Two push rods tilt the hand of a robot, and each ends in a small universal joint. Design its middle piece. Datum: the joint's centre.

Along x it turns on a stainless journal, 4.96 mm in diameter and 8.2 mm long, between a 6.5 mm shoulder and the 5.7 mm head of a retaining screw. Along y it is held by the rod's fork: two ball bearings 4 × 9 × 2.5 mm, inner faces 5.7 mm from the centre, inner rings about 5.5 mm across. A shoulder screw passes through each bearing and has 3 mm of M3 thread beyond it. The fork's cheeks are 11.6 mm apart and its floor lies 8.5 mm from the centre.

The rod pushes or pulls with up to 360 N while the joint rocks slowly both ways. It is greased at assembly. 80 a year.

One axis has ball bearings; the other runs directly on the journal, so the piece must itself be a bearing material. Nickel silver does that against stainless steel, at 360 / (4.96 × 8) = 9.1 MPa, and also holds the M3 threads.

The body is a milled block, 8 mm along the journal, 8 mm high and 10.8 mm wide. The length leaves 0.2 mm of end float. The bore is reamed to 5 mm for 0.04 mm of play, with a lead-in at one end only, so that a plain face meets the screw's head.

On each side a 5.4 mm boss stands 0.3 mm proud. It touches only the bearing's inner ring and keeps the body off the outer one. The M3 thread runs straight through from side to side; the screws end 2.7 mm from the centre, 0.2 mm short of the bore.

CAD program (FreeCAD, mm):

```python
"""Cross."""

import math
import FreeCAD as App
import Part
from FreeCAD import Vector

CLEVIS_BEARING = (4, 9, 2.5)
CLEVIS_HALF = 8.2
CROSS_HALF, CROSS_L, CROSS_BOSS = CLEVIS_HALF - CLEVIS_BEARING[2], 8, (5.4, 0.3)   # the bosses meet the bearings' inner rings
BAR_JOURNAL = 5
NX = Vector(-1, 0, 0)
NY = Vector(0, -1, 0)


def cone_depth(d, lead, slope=45):
    """To the point of a countersink or lead-in."""
    return (d / 2 + lead) / math.tan(math.radians(slope))


def cut_bores(part, bores):
    """Takes the holes out of the part that is being built."""
    for at, along, d, depth, lead in bores:
        part = part.cut(Part.makeCylinder(d / 2, depth, at, along))
        if lead:
            part = part.cut(Part.makeCone(d / 2 + lead, 0, cone_depth(d, lead), at, along))
    return part


# at, along, d, depth, lead
CROSS_BORES = [(Vector(CROSS_L / 2, 0, 0), NX, BAR_JOURNAL, CROSS_L, 0.3),
               (Vector(0, CROSS_HALF, 0), NY, 3, 2 * CROSS_HALF, 0)]

width = 2 * (CROSS_HALF - CROSS_BOSS[1])
cross = Part.makeBox(CROSS_L, width, CROSS_L, Vector(-CROSS_L / 2, -width / 2, -CROSS_L / 2))
cross = cross.makeFillet(1, [e for e in cross.Edges if abs(e.CenterOfMass.x) < 1e-6])   # the edges along x
boss = Part.makeCylinder(CROSS_BOSS[0] / 2, 2 * CROSS_HALF, Vector(0, CROSS_HALF, 0), NY)
cross = cross.fuse(boss).removeSplitter()
cross = cut_bores(cross, CROSS_BORES)

result = cross.removeSplitter()
Part.show(result)
```
